Between a heater's front panel and the outlet grille below it runs an open band across the whole front. This part closes it and gives the front a dark line.

Depths are from the rear face of the side panels' front flanges, against which the part lies.

- Band: 25 mm high, between the panel's lower edge and the grille's upper edge. Neither may rub.
- Side panels: inner faces 1,164.8 mm apart. Their flanges cover the last 10 mm at each end.
- Each side panel has a 5 mm hole at the band's mid-height, 11.2 mm back, reached from outside.
- The chassis begins 6.7 mm back, but leaves 11 mm free beside each side panel.
- Warm air at about 100 °C leaves just below.
- All metal must be earthed through its fixings.
- Quantity: 20,000 a year.

The strip is long, thin and visible, so it needs stiffness more than strength. I fold a shallow channel from 0.8 mm DC01: 24.2 mm high, which leaves 0.4 mm above and below, and 6 mm deep, which clears the chassis by 0.7 mm. The two long flanges keep the face straight over 1,165 mm.

Each end folds back 20 mm and lies against the side panel. The chassis stops short there, so the deeper flange has room. An M4 thread in 0.8 mm sheet would have about one turn, so I draw a 1 mm collar and tap it, which gives two and a half.

It is powder coated brown with the threads masked. The screws have toothed washers, and the bare threads carry the earth connection into the strip.

The part in FreeCAD (millimetres):

```python
"""Trim strip. The origin is on the floor, under the middle of the heater's front face; the brief's depths start at y = 1.8."""

import FreeCAD as App
import Part
from FreeCAD import Vector

WIDTH = 1170
SKIN = 0.8
SKIN_RELIEF = 3 * SKIN
SEAM_GAP = 0.4
RETURN = 20
RETURN_PLAY = 1
SIDE_X, SIDE_Y = WIDTH / 2 - SKIN - RETURN_PLAY, 1  # outer faces of a side panel and of its front flange
INNER_X = SIDE_X - SKIN
TRIM_Z = 121
PANEL_Z = 146
GRILLE_Y = SIDE_Y + SKIN
TRIM_DEPTH = 6
TAP_D, COLLAR_H = 4, 1  # collars, drawn and tapped M4, give the screws two and a half turns in the thin sheet

MID_Z = (TRIM_Z + PANEL_Z) / 2
TRIM_SCREW = Vector(0, 13, MID_Z)


def rounded_block(axis, front_y, length, depth, height, radius):
    """Block centred on x = 0 and MID_Z, with its two front edges along the axis rounded."""
    block = Part.makeBox(length, depth, height, Vector(-length / 2, front_y, MID_Z - height / 2))
    direction = Vector(1, 0, 0) if axis == "X" else Vector(0, 0, 1)
    front_edges = [
        e
        for e in block.Edges
        if abs(e.CenterOfMass.y - front_y) < 1e-6 and abs(e.tangentAt(e.FirstParameter).dot(direction)) > 0.99
    ]
    return block.makeFillet(radius, front_edges)


def folded(axis, length, depth, height):
    """Sheet folded into a channel that opens to the back, with its two bends along the axis."""
    inner_length = length - (2 * SKIN if axis == "Z" else 0)
    inner_height = height - (2 * SKIN if axis == "X" else 0)
    outer = rounded_block(axis, GRILLE_Y, length, depth, height, 2 * SKIN)
    inner = rounded_block(axis, GRILLE_Y + SKIN, inner_length, depth, inner_height, SKIN)
    return outer.cut(inner)


low, high = TRIM_Z + SEAM_GAP, PANEL_Z - SEAM_GAP

strip = folded("X", 2 * (INNER_X - SKIN_RELIEF), TRIM_DEPTH, high - low).fuse(
    folded("Z", 2 * INNER_X, RETURN, high - low - 2 * SKIN_RELIEF)
)

# Drawn and tapped holes in the second sheet under the screws' heads.
collar = Part.makeCylinder(
    (TAP_D + SKIN) / 2,
    SKIN + COLLAR_H,
    TRIM_SCREW + Vector(INNER_X - SKIN - COLLAR_H, 0, 0),
    Vector(1, 0, 0),
)
collars = [collar, collar.mirror(Vector(0, 0, 0), Vector(1, 0, 0))]
taps = Part.makeCylinder(TAP_D / 2, 2 * SIDE_X, TRIM_SCREW - Vector(SIDE_X, 0, 0), Vector(1, 0, 0))

result = strip.multiFuse(collars).cut(taps).removeSplitter()
Part.show(result)
```
